Please design the tube that holds the gel in a protein-purifying electrophoresis cell. Heights run up from the gel's lower face.

The tube stands on a ledge at 2 mm in an acrylic cap and meets another at 150 mm in an acrylic connector. Both parts have a 28 mm bore, which the tube must continue flush. At each ledge is a centring land, 32.2 mm across and 3 mm long, then a 33 mm socket. The sockets end at 18 and 136 mm.

Users pour gels up to 100 mm high to the nearest millimetre and watch the dye front between the sockets. The gel carries 500 V and makes 20 W over 100 mm. Half of that leaves through the tube into tank buffer at 4 to 50 °C. Labs wash the tube after every run in mild detergent and dilute bleach. We need 300 a year.

This tube must show the gel, insulate it and let 10 W out. Borosilicate does all three. Through a 2 mm wall the drop is 10 / (π × 0.030 × 0.1) × 0.002 / 1.2 = 1.8 °C, where acrylic at 0.2 W/m K would drop about 11 °C.

It is cut from drawn tube, 32 mm outside and 28 mm bore, then annealed and ground square to 148 mm, the distance between the ledges. The bore runs flush with both neighbours, and the outside has 0.1 mm a side in the lands. Drawn tube of this size can be some 0.3 mm over or under, outside and in the bore, so we pick lengths that measure 31.9 to 32.1 mm across and 27.9 to 28.1 mm in the bore at the ends. That leaves 0.05 to 0.15 mm a side in the lands and, with the tube centred, a step of at most 0.05 mm at the bore. Elastic adhesive in the sockets holds it, so the glass needs no groove or flange.

The scale has a tick every millimetre from 20 to 135 mm above the gel's lower face. That nearly fills the length left visible between the sockets. The ticks are engraved, so washing can't remove them, and at 0.08 mm deep they leave 1.92 mm of wall. A gel under 20 mm has no scale. With 116 like ticks and no numbers, a user would find 100 mm only by counting 81 ticks from the bottom or 36 from the top. So every tenth tick from 20 to 130 mm is 6 mm long round the glass, where the others are 3.2 mm, and has its number beside it. No tick is then more than five from a numbered one. The digits are 2.8 mm high, so the lowest number clears its socket by 0.6 mm. They are engraved no deeper than the ticks.

The part in CadQuery (millimetres):

```python
"""Gel tube. Its lower end is at z = 0, 2 mm above the gel's lower face."""

import cadquery as cq

GLASS_D, GLASS_BORE = 32, 28
GLASS_Z = 2
GLASS_TOP = 150
GLASS_L = GLASS_TOP - GLASS_Z
TICK_HEIGHTS = range(20, 136)
TICK_W = 0.4
TICK_DEPTH = 0.08
NUMBERED = range(20, 131, 10)  # these ticks are longer, with their height beside them
LONG_ANGLE = 5  # they are cut again this far to each side, as one flat cut 6 mm long would go 0.28 deep
DIGIT_ANGLES = 17, 25, 33  # from the middle of the tick
# A digit's strokes, as wide as a tick, join corners 0 and 1 at its top, 2 and 3 half-way, 4 and 5 at its foot
DIGIT_CORNERS = [(y, z) for z in (1.2, 0, -1.2) for y in (-0.6, 0.6)]
DIGITS = (
    "01 15 45 04",
    "15",
    "01 13 23 24 45",
    "01 15 45 23",
    "02 23 15",
    "01 02 23 35 45",
    "01 04 45 35 23",
    "01 15",
    "01 15 45 04 23",
    "01 02 23 15 45",
)


def tube(d, bore, length):
    return cq.Workplane("XY").circle(d / 2).circle(bore / 2).extrude(length)


def mark(angle, y, z, width, height):
    """A cut as deep as a tick, square to the glass at that angle."""
    cutter = cq.Workplane("XY").box(2 * TICK_DEPTH, width, height).translate((GLASS_D / 2, y, z))
    return cutter.rotate((0, 0, 0), (0, 0, 1), angle)


ticks = (
    cq.Workplane("XY")
    .pushPoints([(GLASS_D / 2, 0, z - GLASS_Z) for z in TICK_HEIGHTS])
    .box(2 * TICK_DEPTH, GLASS_D, TICK_W)
)

numbers = cq.Workplane("XY")
for tick in NUMBERED:
    middle = tick - GLASS_Z
    for angle in (-LONG_ANGLE, LONG_ANGLE):
        numbers.add(mark(angle, 0, middle, GLASS_D, TICK_W))
    for angle, digit in zip(DIGIT_ANGLES, str(tick)):
        for stroke in DIGITS[int(digit)].split():
            (y0, z0), (y1, z1) = [DIGIT_CORNERS[int(n)] for n in stroke]
            numbers.add(mark(angle, (y0 + y1) / 2, middle + (z0 + z1) / 2, y1 - y0 + TICK_W, z0 - z1 + TICK_W))

result = tube(GLASS_D, GLASS_BORE, GLASS_L).cut(ticks).cut(numbers)
```
